The thin sheet deck of a benchtop dispenser needs support near its front edge, where a hand may rest with 100 N. Measured from mid-width (x), mid-depth (y, to the rear) and the bench (z), two tapped M4 posts hang from the deck and end at z = 67.5, at x = ±100, y = −94; the base plate's top lies at z = 23, with M3 threads at x = −100, 0 and 100, y = −72. The post screws go in last, from below, through 10 mm holes in the base under each post, and a light unit occupies the space in front of y = −107; spills can reach the part, and 200 are made a year.

The posts stand 22 mm in front of the base threads, and a driver must come straight up beneath them. A Z answers both: the foot runs to the rear over its three screws, the web rises, and the lip runs forward under the posts. Nothing then covers the 10 mm holes in the base.

It is laser-cut from 1.5 mm steel, folded twice and zinc-plated against spills. At 230 mm long it spans both posts in one piece. With all 100 N on one post, 9 mm in front of the web, and only 40 mm of the lip at work, the bending stress is 100 x 9/(40 x 1.5²/6) = 60 MPa, so it needs no ribs.

The lip ends at y = −103, 4 mm short of the light's space. Its holes are 5.5 mm for M4, because the deck belongs to a weldment whose posts will not land exactly.

CAD program (FreeCAD, mm):

```python
"""Deck bracket."""

import math

import FreeCAD as App
import Part
from FreeCAD import Vector

SIDES = (-1, 1)
CLEAR = {2.5: 2.9, 3: 3.4, 4: 4.5, 5: 5.5}
WIDE_CLEAR = {2.5: 3.3, 4: 5.5}  # where a weldment meets the frame
SHEET = 1.5
BEND_R = 1.5
FOOT_H = 20
DECK_Z = 77
DECK_POSTS = [(sx * 100, -94) for sx in SIDES]
DECK_POST_H = 8
BASE_T = 3
FLOOR_Z = FOOT_H + BASE_T
BRACKET_L, BRACKET_Y, BRACKET_LIP, BRACKET_FOOT = 230, -85, 18, 20
BRACKET_SCREWS = [(x, BRACKET_Y + 13) for x in (-100, 0, 100)]


def point(y, z):
    """A point of the section, at the bracket's left end."""
    return Vector(-BRACKET_L / 2, y, z)


def bend(centre, radius, start, end):
    """Three points of an arc in the section; the angles are in degrees from +y towards +z."""
    angles = [math.radians(a) for a in (start, (start + end) / 2, end)]
    return [centre + Vector(0, radius * math.cos(a), radius * math.sin(a)) for a in angles]


def bore(d, depth, x, y, level):
    """A cutter that goes down from that level."""
    return Part.makeCylinder(d / 2, depth, Vector(x, y, level - depth))


top = DECK_Z - SHEET - DECK_POST_H
front = BRACKET_Y + BRACKET_FOOT
back = BRACKET_Y - BRACKET_LIP

low = point(BRACKET_Y + SHEET + BEND_R, FLOOR_Z + SHEET + BEND_R)
high = point(BRACKET_Y - BEND_R, top - SHEET - BEND_R)
low_inside = bend(low, BEND_R, 270, 180)
high_outside = bend(high, BEND_R + SHEET, 0, 90)
high_inside = bend(high, BEND_R, 90, 0)
low_outside = bend(low, BEND_R + SHEET, 180, 270)

edges = [
    Part.makeLine(point(front, FLOOR_Z + SHEET), low_inside[0]),
    Part.Arc(*low_inside).toShape(),
    Part.makeLine(low_inside[-1], high_outside[0]),
    Part.Arc(*high_outside).toShape(),
    Part.makeLine(high_outside[-1], point(back, top)),
    Part.makeLine(point(back, top), point(back, top - SHEET)),
    Part.makeLine(point(back, top - SHEET), high_inside[0]),
    Part.Arc(*high_inside).toShape(),
    Part.makeLine(high_inside[-1], low_outside[0]),
    Part.Arc(*low_outside).toShape(),
    Part.makeLine(low_outside[-1], point(front, FLOOR_Z)),
    Part.makeLine(point(front, FLOOR_Z), point(front, FLOOR_Z + SHEET)),
]
bracket = Part.Face(Part.Wire(edges)).extrude(Vector(BRACKET_L, 0, 0))

holes = [bore(CLEAR[3], SHEET, x, y, FLOOR_Z + SHEET) for x, y in BRACKET_SCREWS]
holes += [bore(WIDE_CLEAR[4], SHEET, x, y, top) for x, y in DECK_POSTS]
bracket = bracket.cut(holes)

result = bracket
Part.show(result)
```
